The first link of a prosthetic finger is made in two halves, joined at x 0. Design the half on the -x side. Datum: the knuckle axis; x across, y to the palm, z to the fingertip (mm).

- Knuckle housing: 16 wide, its head 14.6 in radius about y -2.6, z 0.6 (at 0°), edges rounded 5.5; turns between the halves from 8° to 98°.
- Drive disc on the axle, outward from x -8.3: 11.5 across, 1.9 thick. Its inner 0.8 has an arm 7 wide reaching 11 toward z, and three lobes 4 wide reaching 8.5. It brings up to 1.7 N m.
- Middle joint at z 38.5: a 5.5 pin, held by an 8 mm screw head at x -6.3. The fingertip's tongue is 8.2 wide, 7 in radius. Its lug for the coupling link is 6.8 wide, 7.8 over the heads of its pin, and reaches 12.7 from the joint; the fingertip bends from 13° to 103°.
- A coupling link, 1.2 thick, swings at x 0 from the housing to the fingertip's palm side.
- A soft grip band goes round the middle.
- Hooked load: 49 N, anywhere along it.
- Wet, knocked about. 450 a year.

Torque comes in at the disc, so the cheek is shaped round it. A pocket follows the disc's arm and lobes with 0.05 mm of play, and the nylon is driven on their flanks, far out from the axle. The cheek covers them and lets only the round of the disc show.

PA12 takes knocks, and sintering forms the hollow inside in one piece. The seats of disc, pin and dowel are then cut to size, because they set the finger's play.

The link tapers from 10.15 mm half width at the knuckle to 7.15 mm at the middle joint. There the tongue has 0.25 mm on each side, and 1.95 mm of cheek stays under the pin's screw head. A slot 1.6 mm wide, shared with the other half, lets the coupling link swing.

One cross screw, its head sunk in this half, and a 1.5 mm dowel join the halves. The grip band lies in a recess 0.9 mm deep, whose ends stop it from sliding off.

CAD program (CadQuery, mm):

```python
"""Fork left."""

import math
import cadquery as cq

LONG = 38.5
DOWEL = (1.5, 4)
DOWEL_DEPTH = 2.3
HEAD_R, HOUSING_HALF, HOUSING_EDGE = 14.6, 8, 5.5
FORK_R, FORK_INSIDE, MIDDLE_R, TONGUE_HALF, PLAY = 10.6, 8.3, 7, 4.1, 0.25
SOFT_SEAT = 0.9
DISC_D = 11.5
DISC_ARM, DISC_LOBE = (7, 11, 0.8), (4, 8.5)  # width, reach, thickness
PIN_D = 5.5
PIN_HEAD = 8
PIN_SEAT = 6.3
LINK_T = 1.2
PIN_HOLE = PIN_D + 0.03
FORK_SCREW, FORK_DOWEL, DISC_PLAY = (5.8, 16.2), (-5.3, -11), 0.05  # the dowel lies so far from the middle joint


def steps(first, last, count):
    return [first + (last - first) * k / (count - 1) for k in range(count)]


def rod_x(d, x0, x1, y=0, z=0):
    return cq.Workplane(obj=cq.Solid.makeCylinder(d / 2, abs(x1 - x0), cq.Vector(x0, y, z), cq.Vector(x1 - x0, 0, 0)))


def between(rows, at):
    """The row at that station, on curves through the given rows that don't overshoot them."""
    k = min(max(sum(r[0] <= at for r in rows) - 1, 0), len(rows) - 2)
    rate = lambda j, i: (rows[j + 1][i] - rows[j][i]) / (rows[j + 1][0] - rows[j][0])

    def slope(j, i):
        before, after = rate(max(j - 1, 0), i), rate(min(j, len(rows) - 2), i)
        return 2 * before * after / (before + after) if before * after > 0 else 0

    step = rows[k + 1][0] - rows[k][0]
    t = (at - rows[k][0]) / step
    return [
        (1 + 2 * t) * (1 - t) ** 2 * rows[k][i]
        + t * (1 - t) ** 2 * step * slope(k, i)
        + t * t * (3 - 2 * t) * rows[k + 1][i]
        + t * t * (t - 1) * step * slope(k + 1, i)
        for i in range(1, len(rows[0]))
    ]


def oval(half_x, half_y, fullness, count, start=0.0):
    """Points at even steps round a full oval. Fullness 2 is an ellipse, 6 nearly a rectangle."""
    reach = lambda a: (abs(math.cos(a)) ** fullness + abs(math.sin(a)) ** fullness) ** (-1 / fullness)
    place = lambda a: (half_x * reach(a) * math.cos(a), half_y * reach(a) * math.sin(a))
    turns = steps(start, start + math.tau, 241)
    fine = [place(a) for a in turns]
    run = [0]
    for a, b in zip(fine, fine[1:]):
        run.append(run[-1] + math.dist(a, b))
    points = []
    for k in range(count):
        s = run[-1] * k / count
        i = sum(r <= s for r in run) - 1
        points.append(place(turns[i] + (turns[1] - turns[0]) * (s - run[i]) / (run[i + 1] - run[i])))
    return points


def closed(points):
    edge = cq.Edge.makeSpline([cq.Vector(*p) for p in points], periodic=True, parameters=list(range(len(points) + 1)))
    return cq.Wire.assembleEdges([edge])


def knuckle_head(grow, at):
    half = HOUSING_HALF + min(grow, 0.3)
    return rod_x(2 * (HEAD_R + grow), -half, half, *at).edges("%CIRCLE").fillet(HOUSING_EDGE)


def dowel_hole(y, z, ease=0.2):
    """A cutter for a bore with a lead-in at its mouth."""
    mouth = cq.Solid.makeCone(DOWEL[0] / 2 + ease + 0.1, DOWEL[0] / 2, ease + 0.1, cq.Vector(0.1, y, z), cq.Vector(-1, 0, 0))
    return rod_x(DOWEL[0], 0, -DOWEL_DEPTH, y, z).union(cq.Workplane(obj=mouth), clean=False)


STEM_SCREW_SEAT = 5


def disc_arm(grow=0.0):
    width, reach, thickness = DISC_ARM
    lobe, lobe_end = DISC_LOBE[0] + 2 * grow, DISC_LOBE[1] + grow
    radius, span, deep = DISC_D / 2 + grow, reach - width / 2, thickness + 2
    plane = cq.Workplane("YZ", origin=(-FORK_INSIDE - thickness, 0, 0))
    side_lobes = plane.rect(2 * lobe_end, lobe).extrude(deep).edges("|X").fillet(0.8 + grow)
    low_lobe = plane.moveTo(0, -lobe_end / 2).rect(lobe, lobe_end).extrude(deep).edges("|X").fillet(0.8 + grow)
    slot = plane.moveTo(0, span / 2).slot2D(span + width + 2 * grow, width + 2 * grow, 90).extrude(deep)
    return (
        plane.circle(radius).extrude(deep)
        .union(slot)
        .union(side_lobes)
        .union(low_lobe)
        .edges("|X")
        .filter(lambda e: abs(math.hypot(e.Center().y, e.Center().z) - radius) < 0.01 and abs(e.Center().y) > 1)
        .fillet(1.6 - grow)
    )


def fork_rows(length):
    return [(0, 10.15, -FORK_R, FORK_R, 7), (8, 10.15, -10.5, 10.5, 6), (15, 9.4, -9.9, 9.9, 4), (length - 7, 7.4, -7.5, 7.7, 3.5), (length, 7.15, -MIDDLE_R, MIDDLE_R, 4.5)]


def digit_skin(length, depth=0.0):
    """The skin of a fork (by its length), or what lies that deep under it."""
    rows, end = fork_rows(length), length + MIDDLE_R
    first, last = rows[0][0], rows[-1][0]
    quarter = [math.radians(a) for a in (14, 28, 42, 56, 69, 82)]
    narrowed = lambda a: 1 - 0.05 * (1 - math.cos(a)) ** 2
    stations = [(first - (FORK_R - depth) * math.sin(a), narrowed(a), math.cos(a)) for a in reversed(quarter)]
    stations += [(z, 1, 1) for z in steps(first, last, 2 + round((last - first) / 3.2))]
    stations += [(last + (end - depth - last) * math.sin(a), narrowed(a), math.cos(a)) for a in quarter]
    wires = []
    for z, narrow, low in stations:
        wide, back, front, fullness = between(rows, min(max(z, first), last))
        points = oval((wide - depth) * narrow, ((front - back) / 2 - depth) * low, fullness, 28, start=4.4)
        wires.append(closed([(u, (back + front) / 2 + v, z) for u, v in points]))
    return cq.Workplane(obj=cq.Solid.makeLoft(wires))


def from_side(points, corners):
    """A cutter right across a digit, from an outline (y, z)."""
    outline = cq.Workplane("YZ", origin=(-15, 0, 0)).spline(points)
    for corner in corners:
        outline = outline.lineTo(*corner)
    return outline.close().extrude(30)


def sleeve_zone(length):
    start = from_side([(-14, 12.6), (-9, 14.8), (-2.4, 16), (4, 14.8), (9, 11.8), (14, 7)], [(14, 60), (-14, 60)])
    end = from_side([(-15, length - 5), (-7, length - 6.5), (0, length - 9.3), (7, length - 13.5), (15, length - 18)], [(15, 70), (-15, 70)])
    return start.cut(end, clean=False)


length = LONG
side = -1

seat = side * PIN_SEAT

# room for the outer link's tongue and lug
tongue_room = (
    cq.Workplane("YZ")
    .moveTo(0, length)
    .circle(MIDDLE_R + PLAY)
    .extrude(TONGUE_HALF + PLAY, both=True)
    .union(
        cq.Workplane("YZ")
        .polyline([(-12, length - 3), (-3, length - 3), (2.5, length - 12), (12, length - 14.5), (12, length + 10), (-12, length + 10)])
        .close()
        .extrude(TONGUE_HALF + PLAY, both=True)
    )
)

# the coupling link's way
link_way = (
    cq.Workplane("YZ")
    .polyline([(-9.5, 8), (0.5, length - 6), (7, length - 6), (7, length - 11.9), (3, 16), (0.5, 9.5)])
    .close()
    .extrude(LINK_T / 2 + 0.2, both=True)
)

left_half = cq.Workplane("XY").box(30, 120, 150, centered=False).translate((-30, -60, -60))

fork = (
    digit_skin(length)
    .cut(sleeve_zone(length).cut(digit_skin(length, SOFT_SEAT), clean=False), clean=False)
    .intersect(left_half, clean=False)
    .cut(knuckle_head(0.5, (-2.4, 0)), clean=False)
    .cut(rod_x(2 * FORK_R + 2, -FORK_INSIDE, FORK_INSIDE), clean=False)
    .cut(disc_arm(DISC_PLAY), clean=False)
    .cut(rod_x(DISC_D + 0.12, -12, 12), clean=False)
    .cut(tongue_room, clean=False)
    .cut(link_way, clean=False)
    .cut(rod_x(PIN_HOLE, -12, 12, 0, length), clean=False)
    .cut(rod_x(PIN_HEAD + 0.2, seat, 2 * seat, 0, length), clean=False)
    # a tapping screw's way: its head sinks into this half
    .cut(rod_x(1.9 * 2.2 + 0.2, -15, -STEM_SCREW_SEAT, *FORK_SCREW), clean=False)
    .cut(rod_x(2.2 + 0.15, -STEM_SCREW_SEAT, 0, *FORK_SCREW), clean=False)
    .cut(dowel_hole(FORK_DOWEL[0], length + FORK_DOWEL[1]), clean=False)
)

result = fork
```
